- Purpose: an earthed shield between the two windings of a transformer, to catch capacitive noise.
- Datum: coil axis, at mid-height.
- It lies on an insulated coil with flat sides at x = ±37.3 mm, bowed to y = -49.3 mm in front and +53.3 mm behind.
- Both windings are 66 mm high. The room between the flanges is 78 mm.
- An earth lead is soldered on at the front centre and leaves downward.
- Every closed turn round this core sees 1.2 V.
- Insulating film can be tucked in wherever the shield overlaps itself.
- Class B heat, 130 °C; varnished in place.
- 2,000 a year.

A strip of 0.2 mm copper foil, wound in by hand as one turn, follows the bowed coil and takes solder well. It needs no tool.

The strip is 70 mm high. It stands 2 mm past the windings at each end, so no turn looks straight across to the other winding, and it stays 4 mm short of each flange.

The ends must cover the full turn without closing it. The turn is about 320 mm long with 14 mm² of section, or 0.4 mΩ, so touching ends would drive some 3,000 A at 1.2 V. The ends therefore lap by 10 mm at the middle of the back. The outer end is stepped out to leave 0.4 mm for film between them. The front stays smooth for the lead's joint.

The part in FreeCAD (millimetres):

```python
"""Screen. Wider than both windings; its ends lap without touching, so that it is no shorted turn"""

import math

import FreeCAD as App
import Part
from FreeCAD import Vector

CORE_W = 168
STACK = 72
TONGUE = CORE_W / 3
WINDOW_H = CORE_W / 2
BOBBIN_H, FLANGE_T = WINDOW_H - 0.4, 2.8
FLANGE_L = 160
TUBE_WALL = 2.3
TUBE_R = 3
TUBE_X, TUBE_Y = TONGUE / 2 + TUBE_WALL, STACK / 2 + TUBE_WALL
COIL_H = BOBBIN_H - 2 * FLANGE_T
SCREEN_MARGIN = 4
SCREEN_H = COIL_H - 2 * SCREEN_MARGIN
BARRIER_T = 0.5
SCREEN_T = 0.2
SCREEN_LAP = 10
SECONDARY = (6.5, 4, 8)  # four layers, both joints behind
SCREENED = (SECONDARY[0] + 2 * BARRIER_T + SCREEN_T, 7, 8.6)  # the screen's joint in front, its lap behind
LAPPED = (*SECONDARY[:2], SCREENED[2])  # what the screen's outer end follows


def oval(outline, grow=0):
    """A turn lies tight on the corners and through the windows, and bows out at both ends."""
    build, front, rear = outline
    x, y = TUBE_X - TUBE_R, TUBE_Y - TUBE_R
    r = TUBE_R + build + grow
    edges = [
        Part.LineSegment(Vector(side * (x + r), -y, 0), Vector(side * (x + r), y, 0)).toShape()
        for side in (-1, 1)
    ]
    for end, bow in ((-1, front), (1, rear)):
        bow_r = (x**2 + bow**2) / (2 * bow)
        turn = math.atan2(bow_r - bow, x)  # how far each corner turns before the bow begins
        tips = []
        for side in (-1, 1):
            points = [
                Vector(side * (x + r * math.cos(a)), end * (y + r * math.sin(a)), 0)
                for a in (0, turn / 2, turn)
            ]
            edges.append(Part.Arc(*points).toShape())
            tips.append(points[-1])
        edges.append(Part.Arc(tips[0], Vector(0, end * (y + bow + r), 0), tips[1]).toShape())
    return Part.Face(Part.Wire(Part.sortEdges(edges)[0]))


def layer(inside, outside, height):
    bottom, up = Vector(0, 0, -height / 2), Vector(0, 0, height)
    return outside.translated(bottom).extrude(up).cut(inside.translated(bottom).extrude(up))


def screen_end(outline, side, height):
    """The foil from the middle of the front, round one side, to half a lap past the middle of the back."""
    foil = layer(oval(outline, BARRIER_T), oval(outline, BARRIER_T + SCREEN_T), height)
    front_x = side * FLANGE_L / 2 - FLANGE_L / 2
    rear_x = side * (FLANGE_L - SCREEN_LAP) / 2 - FLANGE_L / 2
    front = Part.makeBox(FLANGE_L, FLANGE_L, 2 * height, Vector(front_x, -FLANGE_L, -height))
    rear = Part.makeBox(FLANGE_L, FLANGE_L, 2 * height, Vector(rear_x, 0, -height))
    return foil.common(front.fuse(rear)).removeSplitter()


screen = screen_end(SECONDARY, -1, SCREEN_H).fuse(screen_end(LAPPED, 1, SCREEN_H))

result = screen.removeSplitter()
Part.show(result)
```
